Two lithium cells, 86 g together, lie in an open-bottomed holder under a toy-sized robot car. Pupils must not be able to take them out without a tool, while a technician removes them for every charge. This part closes the holder.

Positions are from the centre of the holder's open face:
- The holder is 77 mm long and 41 mm wide, and its face is flat.
- Two posts with M3 threads end level with that face, on the long centreline, 42.5 mm to the front and to the rear.
- A round caster flange, 28 mm across, lies at the same height, centred 62 mm to the front.
- The floor is 25 mm below.
- The part should also keep the holder up against the deck, which the holder helps to stiffen.

Dry indoor floors. Quantity: 2,000 a year.

The holder's face and the post ends are level, so a flat plate closes both. I cut it by laser from 2 mm acrylic; the cells weigh under 1 N, and the plate leaves 23 mm to the floor.

The plate matches the holder at 41 x 77 mm. That covers both cells and bears on the holder's rim, which keeps it up against the deck.

The posts stand beyond the holder's ends, so an ear 9 mm wide reaches out to each, with a 3.2 mm hole. The front ear ends 47 mm from the centre, 1 mm short of the caster flange. Acrylic cracks from sharp inner corners, so the ears run into the plate with 3 mm radii.

Two M3 screws hold it. That stops pupils taking the cells out, at the price of two screws for every charge.

The part in build123d (millimetres):

```python
"""Battery cover. Shuts the cells in. It also clamps the holder up against the deck. The origin is the middle of the plate's underside; its top, at Z = 2, lies on the holder's open face"""

import math
from build123d import *

M3_HOLE = 3.2
CORNER_R = 3
GUARD_T = 2  # thickness of the acrylic sheet
HOLDER_L = 77
HOLDER_W = 41
COVER_PITCH, COVER_EAR_R, COVER_CORNER_R = 85, 4.5, 2  # between the screw holes, radius of the ears, radius of the plate's corners

with BuildPart() as cover:
    with BuildSketch() as outline:
        RectangleRounded(HOLDER_W, HOLDER_L, COVER_CORNER_R)
        SlotCenterToCenter(COVER_PITCH, 2 * COVER_EAR_R, rotation=90)
        fillet([v for v in outline.vertices() if math.isclose(abs(v.X), COVER_EAR_R) and math.isclose(abs(v.Y), HOLDER_L / 2)], CORNER_R)
        with GridLocations(0, COVER_PITCH, 1, 2):
            Circle(M3_HOLE / 2, mode=Mode.SUBTRACT)
    extrude(amount=GUARD_T)

result = cover.part
```
